Customers bolt their tools to the last piece of our robot's wrist, so its front must follow ISO 9409-1-100-6-M8: a 125 mm rim, a 63 mm recess, six M8 threads on a 100 mm circle and an 8 mm pin hole on that circle. Its back sits on a reducer's output face, our datum, which has a 47 mm bore 12 mm deep and eight M6 threads on a 78 mm circle, and a sprung feeler points at the rim 5 mm in front of that face to find zero, a quarter turn from the pin. It carries 60 kg, up to 800 N m of bending and 420 N m of twist, should add no more than 20 mm to the wrist's length, and is needed 1,500 times a year.

The whole tool hangs on the M8 threads, so they should be in tough steel: tempered 42CrMo4 bar, turned, with the holes made on the mill. At 16 mm thick the flange gives those threads twice their diameter and stays inside the 20 mm. They run right through, with the edge of the reducer's output face behind them: a tool screw that goes in more than 16 mm jams on it and leaves the tool loose. The drawing that customers get therefore limits the screws to 15 mm of depth, which stops them 1 mm short of that face. The model below notes the limit beside the screws' pattern.

A 5 mm long spigot of 46.96 mm centres it on the reducer. Eight M6 screws go in from the front, sunk 7 mm so that nothing stands above the tool face. Bending loads the worst one with 4 × 800 / (8 × 0.078) = 5.1 kN, against about 15 kN of preload. Twist asks 420 / 0.039 / 8 = 1.3 kN of friction from each.

The recess is 6 mm deep. The screws' counterbores leave 1.5 mm to it, and at least 2 mm to the tool threads. The zero notch is a small countersunk hole in the rim, 11 mm behind the tool face, where the feeler points.

The part in CadQuery (millimetres):

```python
"""Tool flange. Z = 0 is the tool face, which looks to +Z; the reducer's output face lies at Z = -16."""

import math
import cadquery as cq


def tan(angle):
    return math.tan(math.radians(angle))


FLANGE_X = 170
EASE = 0.04
CHAMFER = 0.5
A6_GAUGE_Z = 39
OUTPUT_PILOT = 47  # bore in the output face of the wrist reducers
A6_SEAT_X = 120
A6_OUT_X = A6_SEAT_X + 34
FLANGE_T = FLANGE_X - A6_OUT_X  # ISO 9409-1-100-6-M8: 125 h8 rim, 63 H7 recess, 8 H7 pin hole

pilot_r = (OUTPUT_PILOT - EASE) / 2
rim_r = (125 - EASE) / 2
recess_r = 63 / 2

# turned blank: half section (r, z)
part = (
    cq.Workplane("XZ")
    .polyline([
        (0, -FLANGE_T - 5),
        (pilot_r - CHAMFER, -FLANGE_T - 5),
        (pilot_r, -FLANGE_T - 5 + CHAMFER),
        (pilot_r, -FLANGE_T),
        (rim_r - CHAMFER, -FLANGE_T),
        (rim_r, -FLANGE_T + CHAMFER),
        (rim_r, -CHAMFER),
        (rim_r - CHAMFER, 0),
        (recess_r + CHAMFER, 0),
        (recess_r, -CHAMFER),
        (recess_r, -6),
        (0, -6),
    ])
    .close()
    .revolve(360, (0, 0), (0, 1))
)

# carrier screws
part = (
    part.faces(">Z").workplane(origin=(0, 0, 0))
    .polarArray(78 / 2, 22.5, 360, 8)
    .cboreHole(6.6, 12, 7)
)

# tool screws
# the customers' drawing limits tool screws to 15 of depth: at 16 they meet the reducer
part = (
    part.faces(">Z").workplane(origin=(0, 0, 0))
    .polarArray(100 / 2, 0, 360, 6)
    .hole(8)
)

# pin hole: drilled 7.8, reamed 8
pin_hole = (
    cq.Workplane("XZ", origin=(0, 50, 0))
    .polyline([(0, 0), (4, 0), (4, -8), (3.9, -8), (3.9, -9), (0, -9 - 3.9 / tan(70))])
    .close()
    .revolve(360, (0, 0), (0, 1))
)

# zero notch: drilled 3, countersunk 5, from the rim towards +X
zero_notch = (
    cq.Workplane("XY", origin=(-62.5, 0, A6_SEAT_X + A6_GAUGE_Z - FLANGE_X))
    .polyline([(0, 0), (0, 2.5), (1, 1.5), (2, 1.5), (2 + 1.5 / tan(70), 0)])
    .close()
    .revolve(360, (0, 0), (1, 0))
)

result = part.cut(pin_hole).cut(zero_notch)
```
